Design the swinging blade of a rotary mower. Two of them hang under a rotating bar and fold back when they hit a stone.

- Pivot 320 mm from the cutter's axis. The tips must sweep a 1,000 mm circle.
- Speed 1,800 rpm, always clockwise seen from above.
- Pivot bolt: 24 mm journal with a countersunk 90 degree head of 31 mm below. The head's flat face lies 6.5 mm under the bar.
- Nothing may stand below the blade, and it must swing freely.
- Bolt heads under the bar's middle reach out to 46 mm from the cutter's axis. A blade that folds right back must miss them.
- Cuts wet grass and brush, in sand and stones.
- Changed by a dealer's mechanic.
- 600 a year, plus spares.

Sand wears the edge and stones strike it, so I use 450 HB wear plate. It comes hard, and needs no heat treatment after laser cutting.

The plate is 6 mm thick, which leaves 0.5 mm of play under the bar. The blade reaches 179 mm from its pivot, so its corners sweep the 500 mm radius. Folded back, it stays 137 mm from the axis.

It weighs 0.55 kg with its centre at 409 mm, and pulls with 8 kN. At the pivot the shank is 52 mm wide. The 24.25 mm hole and its countersink leave 155 mm², so the stress is 52 MPa. Outward it widens to 72 mm, for metal to regrind.

Only the leading edge is ground, over its outer 110 mm and running out in the taper, at 30 degrees from above, with a 0.5 mm land. The countersink swallows the bolt's head, so the blade fits one way up, and a second edge would never cut.

The model, in CadQuery:

```python
"""Blade. The origin lies on the pivot's axis, at the blade's underside; x points to the tip, z up, and the leading edge is at -y."""

import math
import cadquery as cq

BAR_PIVOT = 320
CUT, BLADE_T, BLADE_W, BLADE_SHANK_W, BLADE_EDGE_L, BLADE_BEVEL, BLADE_LAND, BLADE_HOLE = 1000, 6, 72, 52, 110, 30, 0.5, 24.25
BLADE_L = round(math.sqrt((CUT / 2) ** 2 - (BLADE_W / 2) ** 2)) - BAR_PIVOT
BLADE_BOLT_HEAD = 31
BLADE_SINK = BLADE_BOLT_HEAD + 0.1


def blade_blank():
    start = BLADE_L - BLADE_EDGE_L
    return (
        cq.Workplane("XY")
        .moveTo(0, -BLADE_SHANK_W / 2)
        .lineTo(start - 20, -BLADE_SHANK_W / 2)
        .lineTo(start, -BLADE_W / 2)
        .lineTo(BLADE_L, -BLADE_W / 2)
        .lineTo(BLADE_L, BLADE_W / 2)
        .lineTo(start, BLADE_W / 2)
        .lineTo(start - 20, BLADE_SHANK_W / 2)
        .lineTo(0, BLADE_SHANK_W / 2)
        .threePointArc((-BLADE_SHANK_W / 2, 0), (0, -BLADE_SHANK_W / 2))
        .close()
        .extrude(BLADE_T)
    )


def make_blade():
    run = BLADE_T / math.tan(math.radians(BLADE_BEVEL))
    blade = (
        blade_blank()
        .faces("<Z")
        .workplane(origin=(0, 0, 0))
        .cskHole(BLADE_HOLE, BLADE_SINK, 90)
    )
    # Only the leading edge cuts, since the blade goes on with its countersink down
    bevel = (
        cq.Workplane("YZ")
        .polyline([
            (-BLADE_W / 2, BLADE_LAND),
            (run - BLADE_W / 2, BLADE_LAND + BLADE_T),
            (-BLADE_W / 2, BLADE_LAND + BLADE_T),
        ])
        .close()
        .extrude(BLADE_L + 1)
    )
    return blade.cut(bevel)


result = make_blade()
```
